This is the body of a robot arm's two biggest joints; 600 a year. Datum: joint axis, front face z = 0.

From the front it takes a lip seal (142 outside, 7 wide), a reducer seated at z = 32 (twelve M5 x 20 on a 131 circle, flange 11 thick, body 112 to z = 68), a bonded stator 100 x 25 from z = 77, and a 32 x 7 bearing from z = 111, with 0.3 behind it for a shim. Three M3 posts stand at z = 120, radius 30.5.

A side branch at z = 78 ends 97 from the axis. It takes a 131 spigot, 13 deep, with ten radial M5 countersunk screws and four 6 mm dowels under a rubber band. The dowels' holes are reamed through housing and spigot, screwed together bare, and the two stay a pair. A cap closes the rear on a plane tilted 13 degrees, rising toward the branch, with six M3 screws on a 133 circle, each through a 7.2 spigot of the cap that seats 3 below the rim.

Leads run from rear to branch. Torque peaks at 330 N m. Dusty hall, IP54.

Two crossing barrels with a passage between them would waste most of a milled block, and a die isn't justified at 600 a year. So it is sand cast in A356 round a single core, then bored, milled, drilled and painted.

The barrel is 151 mm across with 5 mm walls, which the 142 bore thins to 4.5 and, where the branch's passage lies outside it, to 3.5. At 330 N m the plain wall carries only about 2 MPa in shear, so casting and stiffness set its thickness.

The seats for seal, reducer, stator and bearing step down from the front, and can be bored on one axis. A 1 mm shoulder stops the stator at z = 102.

A 4.5 mm sleeve holds the stator. The core leaves a ring of space around it, which saves weight and lets the leads reach the branch. A 10 mm hole brings the motor's leads out.

The tilted rim clears the branch by about 2.5 mm at its high side and drops to z = 121 opposite, which opens the rear for plugging in. The branch has a shallow groove for the band.

The part in CadQuery (millimetres):

```python
"""Large housing."""

from math import cos, hypot, radians, sin, tan
import cadquery as cq

PITCH = {3: 0.5, 4: 0.7, 5: 0.8, 6: 1, 8: 1.25, 10: 1.5}
TAP_DRILL = {3: 2.5, 4: 3.3, 5: 4.2, 6: 5, 8: 6.8, 10: 8.5}
CLEAR = {3: 3.4, 4: 4.5, 5: 5.5, 6: 6.6, 8: 9, 10: 11}
RUN_OUT = 3  # pitches of drilled hole under a blind thread
SUNK_HEAD = 2.24  # ISO 10642 head, in thread diameters
RING_FIT = 0.01  # of a bearing ring: k5 on the shaft, M7 in the bore
BOND = 0.06  # of a bonded seat
BAND_T = 1.5
HEAD_SINK = 0.3  # of the radial screws under a band

d, wall, out, branch, slant, blend, cap_screws = 151, 5, 78, 97, 13, 6, 6
band, socket, radial, keys, mouth = 13, 131, (10, 5, 20), (6, 20, (36, 144, 216, 324)), 142
seat, flange_t, bolts, bolt_pcd, body_d, body_end = 32, 11, (12, 5, 20), 131, 112, 68
stator, stack, coil, web = 100, 25, 6, 120

RIM_OVER = 2  # the slanted rim clears the branch by this, and by the 0.5 that the branch's radius is under the barrel's
CAP_SCREW = (3, 16)
CAP_THREAD = 9
CAP_SPIGOT = 7.2
SLEEVE_WALL = 4.5  # round the stator
BEARING_W = 7
REAR_BEARING = (20, 32)
BEARING_ROOM = 0.3
WEB_T, WEB_BORE = 9, 29
STANDOFF_R = 30.5
LEAD_HOLE = 10


def broken(points):
    """An outline whose corners (a, b, size) are chamfered."""
    result = []
    for k, p in enumerate(points):
        if len(p) == 2:
            result.append(p)
            continue
        for q in (points[k - 1], points[(k + 1) % len(points)]):
            f = p[2] / hypot(q[0] - p[0], q[1] - p[1])
            result.append((p[0] + (q[0] - p[0]) * f, p[1] + (q[1] - p[1]) * f))
    return result


def turned(points, plane="XZ"):
    """A profile through points, with chamfers, revolved about the plane's y axis."""
    return cq.Workplane(plane).polyline(broken(points)).close().revolve(360, (0, 0, 0), (0, 1, 0))


def circle_of(pcd, count, start=0):
    return [(pcd / 2 * cos(radians(start + k * 360 / count)), pcd / 2 * sin(radians(start + k * 360 / count))) for k in range(count)]


def at_height(points, z):
    return [cq.Location((x, y, z)) for x, y in points]


def facing(origin, normal):
    """A place whose z axis is the normal."""
    return cq.Location(cq.Plane(origin, normal=normal))


def cut_at(body, places, tool):
    return body.cut(cq.Compound.makeCompound([tool.moved(p) for p in places]))


def drilled(body, places, diameter, depth):
    return cut_at(body, places, cq.Solid.makeCylinder(diameter / 2, depth, cq.Vector(0, 0, -depth)))


def tapped(body, places, m, depth):
    body = drilled(body, places, m, depth)
    return drilled(body, places, TAP_DRILL[m], depth + RUN_OUT * PITCH[m])


def countersunk(body, places, m, depth, sink=0):
    body = drilled(body, places, CLEAR[m], depth)
    r = SUNK_HEAD * m / 2 + sink
    return cut_at(body, places, cq.Solid.makeCone(1, r + 0.5, r - 0.5, cq.Vector(0, 0, 1 - r)))


# The slanted rim under the cap; it is highest over the branch.
rim_z = out + RIM_OVER + d / 2 * (1 - tan(radians(slant)))
rim_plane = cq.Plane((0, 0, rim_z), (cos(radians(slant)), 0, sin(radians(slant))), (-sin(radians(slant)), 0, cos(radians(slant))))
branch_plane = cq.Plane((0, 0, out), (0, 0, 1), (1, 0, 0))

# Where the cap's spigots seat in the housing.
cap_seats = [(x, y, round(rim_z + x * tan(radians(slant)) - 3, 1)) for x, y in circle_of(d - 2 * wall - 8, cap_screws, 180 / cap_screws)]
cap_places = [cq.Location(p) for p in cap_seats]

# Rear face of the stator's laminations.
stack_end = body_end + 3 + coil + stack
lead_z = stack_end + 1


def housing_skin():
    """Barrel and branch, blended where they meet."""
    barrel = cq.Workplane(cq.Plane((0, 0, -30), (-1, 0, 0), (0, 0, 1))).circle(d / 2).extrude(out + d + 30)
    skin = (
        barrel.union(cq.Workplane(branch_plane).circle(d / 2 - 0.5).extrude(branch))
        .edges()
        .filter(lambda e: e.geomType() not in ("LINE", "CIRCLE"))
        .fillet(blend)
    )
    return (
        skin.cut(cq.Workplane("XY").rect(4 * d, 4 * d).extrude(-2 * d))
        .cut(cq.Workplane(rim_plane).rect(4 * d, 4 * d).extrude(2 * d))
    )


def housing_room(top):
    """The cored room: a ring round the stator's sleeve, open to the rear and into the branch"""
    inner, sleeve, shoulder, front = d / 2 - wall, stator / 2 + SLEEVE_WALL, body_d / 2 + SLEEVE_WALL, body_end + 6
    steps = [(inner, seat + 18, 2), (shoulder, seat + 18, 2), (shoulder, front, 2)]
    room = (
        cq.Workplane(branch_plane).circle(inner - 1.5).extrude(branch - band - 4)
        .union(cq.Workplane(branch_plane).circle(socket / 2 - 3).extrude(branch))
        .cut(cq.Workplane("XY").circle(d / 2 - 1).extrude(seat + 18 + 3))
        .cut(cq.Workplane("XY").circle(inner - 3).extrude(top))
        .union(turned([*steps, (sleeve, front, 2), (sleeve, web), (0, web), (0, top), (inner, top)]))
    )
    return cut_at(room, cap_places, cq.Solid.makeCylinder(5.3, 23, cq.Vector(0, 0, -14)))


def housing_bore():
    """Seats of seal, reducer, stator and rear bearing, from the front."""
    stator_r, web_z, bearing = (stator + BOND) / 2, web - WEB_T, (REAR_BEARING[1] - RING_FIT) / 2
    return [(mouth / 2 + 0.5, 0), (mouth / 2, 0.5), (mouth / 2, seat), (body_d / 2, seat, 0.5), (body_d / 2, body_end + 1),
            (stator_r, body_end + 1, 0.5), (stator_r, stack_end), (stator_r - 1, stack_end), (stator_r - 1, web_z), (bearing, web_z, 0.3),
            (bearing, web_z + BEARING_W + BEARING_ROOM), (WEB_BORE / 2, web_z + BEARING_W + BEARING_ROOM), (WEB_BORE / 2, web)]


def cut_socket(body):
    """The seat of a hub or collar: pilot bore, band groove and radial holes."""
    section = cq.Plane((branch, 0, out), (0, 0, 1), (0, 1, 0))
    body = body.cut(turned([(0, 0), (socket / 2 + 0.5, 0), (socket / 2, -0.5), (socket / 2, -band), (0, -band)], section))
    body = body.cut(turned([(d / 2 - BAND_T, -band), (d / 2 + 1, -band), (d / 2 + 1, 0), (d / 2 - BAND_T, 0)], section))

    # A ring of radial countersinks, and the dowels' holes between them.
    branch_mouth = cq.Location(cq.Plane((branch, 0, out), (0, 0, 1), (1, 0, 0)))

    def places(angles):
        outward = cq.Location((d / 2 - BAND_T, 0, -band / 2), (0, 1, 0), 90)
        return [branch_mouth * cq.Location((0, 0, 0), (0, 0, 1), a) * outward for a in angles]

    screws = places([(k + 0.5) * 360 / radial[0] for k in range(radial[0])])
    body = countersunk(body, screws, radial[1], (d - socket) / 2, HEAD_SINK)
    return drilled(body, places(keys[2]), keys[0], (d - socket) / 2)


reducer_bolts = circle_of(bolt_pcd, bolts[0], 15)
STANDOFFS = circle_of(2 * STANDOFF_R, 3)

housing = housing_skin().cut(housing_room(out + d)).cut(turned([(0, 0), *housing_bore(), (0, web)]))
housing = cut_socket(housing)
housing = tapped(housing, [facing((x, y, seat), (0, 0, -1)) for x, y in reducer_bolts], bolts[1], bolts[2] - flange_t + 2)
housing = tapped(housing, at_height(STANDOFFS, web), 3, 5.5)
housing = cut_at(housing, cap_places, cq.Solid.makeCylinder(CAP_SPIGOT / 2 + 0.2, 8))
housing = tapped(housing, cap_places, CAP_SCREW[0], CAP_THREAD)
housing = drilled(housing, [facing((stator / 2 + SLEEVE_WALL + 1, 0, lead_z), (1, 0, 0))], LEAD_HOLE, SLEEVE_WALL + 4)

result = housing
```
